This plate closes the cast aluminium body of a glass-door lock, keeps the sliding bolt down and steadies the free end of a 5 mm pivot dowel at (-22, 16); positions are from the cylinder's axis, X toward the bolt's tip, Y up. It lies in a recess 109.3 x 67.3 mm at its floor and 3 mm deep, centred on (8, 0), and must finish level with the rim so that a gasket lies flat across both. Through it pass a profile cylinder (17 mm round on the axis, 10 mm web to X -24.5) and M5 screws at (48, ±16) and (-33.5, 0), round it rise cast lugs of 5.8 x 8.2 mm at (50.5, 30) and (-3, -30) and a pad of 14.8 x 4.2 mm at (-19, -32), M3 threads wait at (57.5, ±13) and (-33.5, ±28), and a side load on the bolt lifts its front edge at Y = 0 with about 1.65 kN; 30,000 a year, indoors.

The bolt's lift falls on the front edge, between two screws 26 mm apart, and the recess allows only 3 mm of thickness. That calls for steel: C45, quenched and tempered, then zinc plated.

At this volume the plate is pierced and blanked from strip, and only the countersinks are cut afterwards. The outline is 109 x 67 mm, which drops into the recess with 0.15 mm a side at its floor. Three open notches, 7 mm wide and 8.2 mm deep for the lugs, 16 mm wide and 4.2 mm deep for the pad, clear the castings by about 0.6 mm. Outline corners are rounded to 1.5 mm for the die.

The cylinder's opening has 0.3 mm of play all round, so the lid never locates it. The clamp holes are 5.5 mm. The dowel's hole is 5.25 mm, close enough to support it yet loose enough to drop on. The four M3 holes are countersunk to 6.8 mm, which keeps the heads under the gasket's face.

The part in CadQuery (millimetres):

```python
"""Lid."""

import cadquery as cq

LENGTH = 115
HEIGHT = 73
EDGE = 65.5  # from the cylinder's axis to the bolt end
MIDDLE = EDGE - LENGTH / 2
GRUB_X = EDGE - 15
GRUBS = [(GRUB_X, 1), (-3, -1)]  # X and side of the body's two lugs, which take the screws of the lock's outer cover
PIVOT_X = -22
PIVOT_Y = 16
DOWEL_D = 5
DOWEL_PLAY = 0.25
CAST_L = LENGTH - 2
CAST_H = HEIGHT - 2
LIP = 1.7
LUG_W = 7
LUG_L = 9.4
LUG_Y = 30
PAD_W = 16
PAD_L = 5.4
PAD_Y = -32
LUGS = [(x, side * LUG_Y) for x, side in GRUBS]
LID_T = 3
FORE = 48
FORE_Y = 16
AFT = -33.5
CLAMP_HOLE = 5.5
CLAMP_SCREWS = [(FORE, FORE_Y), (FORE, -FORE_Y), (AFT, 0)]  # M5, each close to the gasket, tightened to 4 Nm
LID_SCREWS, LID_HOLE, LID_SINK = [(57.5, 13), (57.5, -13), (AFT, 28), (AFT, -28)], 3.6, 6.8
ROUND_D = 17
WEB_W = 10
PROFILE_L = 33
OPENING_PLAY = 0.3
WEB_END = ROUND_D / 2 - PROFILE_L
FIXING_X = -19


def profile(play=0):
    """The cylinder's outline, or an opening for it."""
    return (
        cq.Sketch()
        .circle(ROUND_D / 2 + play)
        .push([(WEB_END / 2, 0)])
        .slot(-WEB_END - WEB_W, WEB_W + 2 * play)
        .reset()
        .clean()
    )


opening = cq.Workplane("XY").placeSketch(profile(OPENING_PLAY)).extrude(LID_T)

lid = (
    cq.Workplane("XY")
    .moveTo(MIDDLE, 0)
    .rect(CAST_L - 2 * LIP - 0.6, CAST_H - 2 * LIP - 0.6)
    .extrude(LID_T)
    .pushPoints(LUGS)
    .rect(LUG_W, LUG_L)
    .cutThruAll()
    .pushPoints([(FIXING_X, PAD_Y)])
    .rect(PAD_W, PAD_L)
    .cutThruAll()
    .edges("|Z")
    .fillet(1.5)
    .cut(opening)
)
lid = (
    lid.faces(">Z")
    .workplane(origin=(0, 0, LID_T))
    .pushPoints(CLAMP_SCREWS)
    .hole(CLAMP_HOLE)
    .pushPoints([(PIVOT_X, PIVOT_Y)])
    .hole(DOWEL_D + DOWEL_PLAY)
    .pushPoints(LID_SCREWS)
    .cskHole(LID_HOLE, LID_SINK, 90)
)

result = lid
```
